This part carries stator and bearings of a drone's outrunner motor; we need 1,200 a year. z = 0 is the top of the shelf it stands on.

The shelf is 1.3 mm thick, with a 12 mm bore and four M3 screws from below, on a 25 mm circle at 45° to x. Cooling air rises through three shelf windows between the screws, at ±y and -x, inside 28.6 mm diameter; at +x the shelf is closed. A circuit board with a 13 mm hole hangs below, from z -5.1 to -3.5.

The stator has a 31 mm bore, lies from z 2.7 to 6.7, and has a key 3.1 mm wide that stands 1 mm inward at +x. Its coils hang down to z 1.0, outside 35.8 mm diameter. The two bearings are 4 x 9 x 4 mm with flanges of 10.3 x 1 mm. The shaft puts the lower one's bottom at z -10.4 and the upper one's top at z 6.2. The spinning bell is at z 8.9, and at 7.2 near the shaft.

Loads: 22 N thrust, 0.48 N m torque, 0.65 N m rocking. Outdoors, some moisture.

Rocking loads the bearings most: with their middles 12.6 mm apart, 0.65 N m makes 52 N on each. To hold them there, a hub of 11.96 mm runs down through shelf and board to z -9.4. One bore of 8.985 mm goes right through, so both bearings press into a seat cut in one pass, with their flanges against the two ends. The upper flange lies in an 11 mm recess.

A 33 mm disc stands on the shelf, and its upper face sets the stator's height. Above it a 30.96 mm seat centres the stator, with a 3.3 mm keyway to clock it.

Hub and rim are joined by four spokes, 5.4 mm wide, at 45°, where the M3 threads are. That leaves 1.2 mm beside each thread and opens four windows, three of them for the air; the one at +x stands over closed shelf.

It is turned from 6061-T6 bar, which keeps bore and stator seat true to each other and carries heat to the shelf. The windows are milled afterwards.

The model, in CadQuery:

```python
"""Motor base. Its hub runs down through shelf and circuit board, so the bearings stand 12.6 mm apart.

Here the top of the shelf is at z = 11.4, not at 0 as in the brief.
"""

import cadquery as cq

M3 = 3
CORNER_R = 2
MOUNT_H = 11.4
SHELF_TOP = MOUNT_H
HUB_D = 12
MOTOR_PCD = 25
STATOR_H = 4
STATOR_BORE = 31
STATOR_Z = 14.1
RING_H = 5
RING_Z = STATOR_Z + (STATOR_H - RING_H) / 2
BELL_NOSE = RING_Z + RING_H
STATOR_SEAT = (STATOR_BORE - 0.04) / 2
KEYWAY_W = 3.3
BEARING_D = 9
BEARING_FLANGE = (10.3, 1)
SHIM_T = 0.3
DISC_H = 0.35
BEARING_LOW, BEARING_TOP = 1, BELL_NOSE - 2 * DISC_H - SHIM_T
BEARING_SEAT = BEARING_D - 0.015  # N7
HUB_END, HUB_TOP = BEARING_LOW + BEARING_FLANGE[1], BEARING_TOP - BEARING_FLANGE[1]
BASE_D, BASE_HUB, BASE_RECESS, BASE_RIM, BASE_SPOKE = 33, 15, 11, 1.2, 5.4
BELL_TOP = 22


def spoked_windows(spoke):
    """The four windows round the motor's hub."""
    windows = (
        cq.Sketch()
        .circle(STATOR_SEAT - BASE_RIM)
        .circle(BASE_HUB / 2, mode="s")
        .rect(BASE_D, spoke, mode="s")
        .rect(spoke, BASE_D, mode="s")
        .vertices()
        .fillet(CORNER_R)
        .reset()
    )
    return cq.Workplane("XY").placeSketch(windows).extrude(BELL_TOP).rotate((0, 0, 0), (0, 0, 1), 45)


bore, hub, top, seat = BEARING_SEAT / 2, HUB_D / 2 - 0.02, STATOR_Z + STATOR_H, STATOR_SEAT
windows = spoked_windows(BASE_SPOKE)
keyway = (
    cq.Workplane("XY", origin=(seat, 0, STATOR_Z))
    .box(4 * BASE_RIM, KEYWAY_W, STATOR_H, centered=(True, True, False))
)
base = (
    cq.Workplane("XZ")
    .polyline([(bore + 0.2, HUB_END), (hub - 0.3, HUB_END), (hub, HUB_END + 0.3), (hub, SHELF_TOP), (BASE_D / 2, SHELF_TOP),
               (BASE_D / 2, STATOR_Z), (seat, STATOR_Z), (seat, top - 0.3), (seat - 0.3, top), (BASE_RECESS / 2, top),
               (BASE_RECESS / 2, HUB_TOP), (bore + 0.2, HUB_TOP), (bore, HUB_TOP - 0.2), (bore, HUB_END + 0.2)])
    .close()
    .revolve(360, (0, 0, 0), (0, 1, 0))
    .cut(windows)
    .cut(keyway)
    .copyWorkplane(cq.Workplane("XY", origin=(0, 0, BELL_TOP)))
    .polarArray(MOTOR_PCD / 2, 45, 360, 4)
    .hole(M3)
)

result = base
```
